At the outer end of each track drive, one M10 bolt in the shaft holds the sprocket's hub on. This part passes the bolt's pull to the hub and shuts the shaft's end off from mud.

The hub's end is 44 across, with a 25 bore chamfered to 26 and an 8 mm wide keyway that reaches 15.8 from the axis and runs out through the face. The shaft ends 2 below that face. Under the bolt's head lies a wedge-locking washer, 10.7 x 21. Allow for 20 kN of bolt pull. Branches and stones brush past this end, so keep it short. 120 a year.

A plain thick washer does both jobs. I turn it from 6061-T6 bar and part it off.

It is 44 mm across, the same as the hub's end, and so covers both bore and keyway. The hole is 10.5 mm for the M10 bolt.

Thickness is settled by the bolt. The washer presses at a mean radius of 7.9 mm and the hub carries from 13 mm, so the disc wants to dish. As a ring 16.75 mm wide and 6 mm thick it sees 20,000 × 5.1 / (2π × 16.75 × 6² / 6) = 162 MPa on average, against a yield of about 275; only the hole's edge sees more. At 4 mm even the average would be 363 MPa. The outer edge has a 2 mm chamfer, so that twigs slide off.

The part in CadQuery (millimetres):

```python
"""Hub cap."""

import cadquery as cq

HUB_BOSS = 44
HUB_CAP_L = 6

result = (
    cq.Workplane("XY")
    .circle(HUB_BOSS / 2)
    .extrude(HUB_CAP_L)
    .faces(">Z")
    .chamfer(2)
    .cut(cq.Workplane("XY").circle(5.25).extrude(HUB_CAP_L))
)
```
